A robot's wrist turns 115° either way in a fork, and its two motor leads leave through the hollow pivot. They must bend in a loop outside the pivot and never twist inside it. We want a guide that turns with the wrist and holds the leads at both places.

Datum: a round bed, 70 across, inside the wrist, on the pivot's axis; z outward. An open channel 36 wide runs through the bed along x, from y −18 to 18, and the leads come in through it. The bed has two M4 threads at x ±8, y −24. The fixed pivot has a bore of 70 from z 16 to 52. A cover closes the space at z 109.

Hold the leads with cable ties, first in the bore at x 25, z 36, running outward, then at x −11, z 82, running across the axis. They lie in the plane y 0 and are up to 10 mm thick. Allow a pull of 50 N. It is dry and greasy there. 400 a year.

The guide needs a foot on the bed and an arm out through the bore, so it is one angle of 3 mm mild steel, laser cut, bent once and painted.

The arm's face stands at y −5, so leads 10 mm thick lie against it in the plane y 0. In the bore the arm reaches x 30, and its far corner is 31 mm from the axis, 4 clear of the fixed wall. There one slot takes a tie round the arm's edge. Outside the bore the arm leans across the axis to z 96, 13 short of the cover, and two slots tie the leads flat. From this point they start their loop, so turning the wrist only winds and unwinds it. The leads bend over the arm's edge at x −20 with each turn, and left sharp from the laser it would chafe them, so this edge is rounded to 1 mm on both sides of the sheet before painting.

The foot is 28 wide and stays within the 70 mm bed. It bears there from y −18 to −31, beside the channel, and the guide leaves 23 mm of the channel's width open for the leads. A 50 N pull at z 82 bends the arm at its root with 4100 / (28 x 3² / 6) = 98 MPa, under half of the steel's yield.

CAD program (OpenSCAD, mm):

```openscad
// Cable guide. Here y 0 is the arm's face, so the pivot's axis is at y 5; x and z are the brief's.

$fn = 96;

CLEAR = 4.5;  // M4
GUIDE_SHEET = 3;
GUIDE_BEND_R = 5;
GUIDE_EDGE_R = 1;  // on the arm's edge over which the leads bend
GUIDE_FOOT = 26;
GUIDE_HOLES = [[8, -19], [-8, -19]];
GUIDE_LEG = [[14, 8], [14, 14], [30, 26], [30, 50], [2, 96], [-20, 96], [-20, 66], [-14, 54], [-14, 8]];
GUIDE_TIES = [[25, 36, 90], [-11, 82, 180]];  // in the fixed pivot's bore and under the cover: x, z, and the way that the leads run

half = GUIDE_LEG[0][0];
outer = GUIDE_BEND_R + GUIDE_SHEET;
corner = 3;
tie_offset = 7;
eps = 1;

function arc(r, from, to, x, y, steps = 24) =
    [for (k = [0:steps]) let (a = from + (to - from) * k / steps) [x + r * cos(a), y + r * sin(a)]];

module slot(w, h) {
    hull()
        for (side = [-1, 1])
            translate([side * (w - h) / 2, 0]) circle(d = h);
}

// The foot's outline from above, with its two free corners rounded.
module foot_outline() {
    difference() {
        hull() {
            for (side = [-1, 1])
                translate([side * (half - corner), corner - GUIDE_FOOT]) circle(corner);
            translate([-half, -outer]) square([2 * half, outer + eps]);
        }
        for (at = GUIDE_HOLES)
            translate(at) circle(d = CLEAR);
    }
}

// The foot, the bend and the root of the leg, seen along x.
module bent_profile() {
    root = GUIDE_LEG[1][1];
    polygon(concat(
        [[-GUIDE_FOOT - eps, 0]],
        arc(outer, 270, 360, -outer, outer),
        [[0, root], [-GUIDE_SHEET, root]],
        arc(GUIDE_BEND_R, 360, 270, -outer, outer),
        [[-GUIDE_FOOT - eps, GUIDE_SHEET]]
    ));
}

module foot() {
    intersection() {
        translate([-half - eps, 0, 0])
            rotate([90, 0, 90])
                linear_extrude(2 * (half + eps)) bent_profile();
        translate([0, 0, -eps])
            linear_extrude(GUIDE_LEG[1][1] + 2 * eps) foot_outline();
    }
}

module leg_outline() {
    pivot = GUIDE_TIES[0];
    cover = GUIDE_TIES[1];
    difference() {
        polygon(GUIDE_LEG);
        translate([pivot[0] - tie_offset, pivot[1]])
            rotate(pivot[2]) slot(8, 4);
        for (side = [-1, 1])
            translate([cover[0], cover[1]])
                rotate(cover[2])
                    translate([0, side * tie_offset]) slot(8, 4);
    }
}

// The leg's sheet from above, round at the edge over which the leads bend.
module leg_section() {
    left = GUIDE_LEG[5][0];
    right = GUIDE_LEG[2][0];
    hull() {
        for (y = [-GUIDE_EDGE_R, GUIDE_EDGE_R - GUIDE_SHEET])
            translate([left + GUIDE_EDGE_R, y]) circle(GUIDE_EDGE_R);
        translate([0, -GUIDE_SHEET]) square([right + eps, GUIDE_SHEET]);
    }
}

module leg() {
    intersection() {
        translate([0, eps, 0])
            rotate([90, 0, 0])
                linear_extrude(GUIDE_SHEET + 2 * eps) leg_outline();
        linear_extrude(GUIDE_LEG[4][1] + eps) leg_section();
    }
}

// It turns with the wrist and carries the motor leads out through the fixed pivot,
// so that the wrist bends them under the cover and doesn't twist them.
module cable_guide() {
    union() {
        foot();
        leg();
    }
}

cable_guide();
```
